Job: take the drive from a pinion and pass it up to a toy quadcopter's propeller. Zero height is the top face of a bronze bush, 4 mm outside, on which this part turns.

A ground steel pin, 2 mm across, runs from -14.4 to +15.6 on the axis and must turn with it. A collar pressed on the pin's lower end carries the lift through a washer into a second bush, with 0.2 mm of end play. The pinion is of plain acetal and has 10 teeth, module 0.3, 20 degrees, profile shift +0.3, with its axis 11.1 mm away and its teeth from 0.1 to 4.4 high. The ratio is 6.4. The fixed part below reaches -0.2, and the cover's inside is at 4 or higher, with a 7.3 mm hole on the axis.

The propeller's hub has its foot at 3.8 and rests at 22.5 on the end of this part. Its bore is 3.68 mm there and widens downward by 0.5 degrees a side. Its foot has a cross slot 1.65 wide and 2.2 deep. A 1.4 mm tapping screw enters 3.8 mm from above.

Torque 5.9 mN m, lift 0.37 N, 4,600 rpm, no grease after assembly. 240,000 a year.

In acetal, gear and spindle can be one moulding round the steel pin. Plain acetal would wear fast running dry on a pinion of the same, so this part is of acetal with 20% PTFE. The PTFE costs some strength, but the teeth need little. Ten teeth and 6.4 give 64 teeth. A shift of -0.3 balances the pinion's and keeps 11.1 mm. The face is 2 mm wide. At 5.9 / 9.6 = 0.61 N, the stress at the tooth's root is about 3 MPa.

The teeth start 0.6 mm up, clear of the fixed part, and only a 3.6 mm boss runs on the bush. A 0.9 mm web with six holes keeps the turning mass down.

The spindle is 3.6 mm at its top and tapers 0.5 degrees a side, like the hub, with 0.04 mm of room all round. Its end has a pilot hole down to the pin, 6.9 mm deep.

A tongue 1.4 mm wide at its top enters the hub's slot and drives it. Torque thus stays in the plastic, and the smooth pin has only to be gripped against lift and the bushes' friction.

The model, in build123d:

```python
"""Main gear, of acetal with 20% PTFE. The origin is under the hub, which runs on the upper bush. It is moulded over the shaft, which goes up the spindle as far as the screw's pilot hole."""

import math
from build123d import *

DRAFT = 1
MODULE = 0.3
GEAR_TEETH = 64
PILOT = 1.1
PILOT_DRAFT = 0.6
CARRIER_Z = 37
CARRIER_T = 1.2
TUBE_Z = 27.2
BUSH_D = 4
BUSH_PROUD = 0.2
GEAR_Z = CARRIER_Z + CARRIER_T + BUSH_PROUD
GEAR_FACE, GEAR_RIM_Z, GEAR_RIM_R, GEAR_WEB, GEAR_HOLES, GEAR_HOLE, GEAR_HOLE_R = 2, 0.6, 8.2, 0.9, 6, 3.6, 5.5
GEAR_HUB_D = 5.6
GEAR_HUB_L = 3.4
TONGUE = 1.4
TONGUE_H = 2.2
SPINDLE_D, SPINDLE_TOP, SPINDLE_DRAFT = 3.6, 60.9, 0.5  # the gear's spindle carries the propeller and takes its screw
PRESSURE_ANGLE, SHIFT, DEDENDUM = 20, 0.3, 1.4  # shift: plus on the pinion, minus on the gear; the teeth run with their axes 0.1 closer or further apart
GEAR_BACKLASH = 0.07
SHAFT_D = 2
SHAFT_L = 30
SHAFT_CHAMFER = 0.2
COLLAR_L = 2.6
WASHER_T, END_PLAY = 0.2, 0.2  # the play is set by pressing the collar up against a feeler
WASHER_Z = TUBE_Z - BUSH_PROUD - END_PLAY - WASHER_T
SHAFT_Z = WASHER_Z - COLLAR_L
SHAFT_TOP = SHAFT_Z + SHAFT_L
UP = (Align.CENTER, Align.CENTER, Align.MIN)


def polar(r, angle):
    return r * math.cos(math.radians(angle)), r * math.sin(math.radians(angle))


def peg(d, z0, z1, draft=DRAFT):
    """A round boss or pin on the z axis: d across at its free end z1, growing toward its root z0."""
    big = d / 2 + abs(z1 - z0) * math.tan(math.radians(draft))
    low, high = (big, d / 2) if z1 > z0 else (d / 2, big)
    base = Plane.XY.offset(min(z0, z1))
    return Solid.make_cone(low, high, abs(z1 - z0), base) if draft else Solid.make_cylinder(d / 2, abs(z1 - z0), base)


def pilot(mouth, floor):
    """A tapping screw's hole: full size at its mouth, narrowing by its draft."""
    d = PILOT - 2 * abs(floor - mouth) * math.tan(math.radians(PILOT_DRAFT))
    return peg(d, mouth + math.copysign(1, mouth - floor), floor, PILOT_DRAFT)


def block(x, y, width, length, z0, z1, radius=0.0, angle=DRAFT):
    """A drafted block about (x, y): width by length at its free end z1, growing toward its root z0."""
    with BuildPart() as part:
        with BuildSketch(Plane((x, y, z1))):
            RectangleRounded(width, length, radius) if radius else Rectangle(width, length)
        extrude(amount=z0 - z1)
        if angle:
            draft([f for f in part.faces() if abs(f.normal_at().Z) < 0.01], Plane((x, y, z1), z_dir=(0, 0, z1 - z0)), angle)
    return part.solid()


def tooth_outline(teeth, shift, backlash):
    """Involute teeth, one of them on +x."""
    pressure, pitch_r = math.radians(PRESSURE_ANGLE), MODULE * teeth / 2
    base, root, tip = pitch_r * math.cos(pressure), pitch_r + MODULE * (shift - DEDENDUM), pitch_r + MODULE * (shift + 1)
    involute = lambda a: math.tan(a) - a
    thick = MODULE * (math.pi / 2 + 2 * shift * math.tan(pressure)) - backlash
    half = lambda r: math.degrees(thick / (2 * pitch_r) + involute(pressure) - involute(math.acos(min(1, base / r))))
    foot, edges = max(base, root), []
    for k in range(teeth):
        at = lambda r, way, k=k: polar(r, 360 * k / teeth + way * half(r))
        for way in (-1, 1):
            edges.append(Edge.make_three_point_arc(*[at(r, way) for r in (foot, (foot + tip) / 2, tip)]))
            if foot > root:
                edges.append(Edge.make_line(at(root, way), at(foot, way)))
        edges.append(Edge.make_three_point_arc(at(tip, -1), at(tip, 0), at(tip, 1)))
        edges.append(Edge.make_three_point_arc(at(root, 1), polar(root, 360 * (k + 0.5) / teeth), at(root, -1, k + 1)))
    return Face(Wire(edges))


def make_rotor_shaft():
    with BuildPart() as pin:
        Cylinder(SHAFT_D / 2, SHAFT_L, align=UP)
        chamfer(pin.edges().filter_by(GeomType.CIRCLE), SHAFT_CHAMFER)
    return pin.part


with BuildPart() as gear:
    with BuildSketch(Plane.XY.offset(GEAR_RIM_Z)):
        add(tooth_outline(GEAR_TEETH, -SHIFT, GEAR_BACKLASH))
        Circle(GEAR_RIM_R, mode=Mode.SUBTRACT)
    extrude(amount=GEAR_FACE)
    with BuildSketch(Plane.XY.offset(GEAR_RIM_Z + GEAR_FACE / 2)):
        Circle(GEAR_RIM_R)
        with PolarLocations(GEAR_HOLE_R, GEAR_HOLES):
            Circle(GEAR_HOLE / 2, mode=Mode.SUBTRACT)
    extrude(amount=GEAR_WEB / 2, both=True)
    Cylinder(BUSH_D / 2 - 0.2, GEAR_RIM_Z, align=UP)
    with Locations((0, 0, GEAR_RIM_Z)):
        Cylinder(GEAR_HUB_D / 2, GEAR_HUB_L - GEAR_RIM_Z, align=UP)
    add(peg(SPINDLE_D, GEAR_HUB_L, SPINDLE_TOP - GEAR_Z, SPINDLE_DRAFT))
    chamfer(gear.edges().group_by(Axis.Z)[-1], 0.3)
    add(block(0, 0, GEAR_HUB_D - 0.3, TONGUE, GEAR_HUB_L, GEAR_HUB_L + TONGUE_H))  # drives the propeller
    add(Pos(0, 0, SHAFT_Z - GEAR_Z) * make_rotor_shaft(), mode=Mode.SUBTRACT)
    add(pilot(SPINDLE_TOP - GEAR_Z, SHAFT_TOP - GEAR_Z), mode=Mode.SUBTRACT)

result = gear.part
```
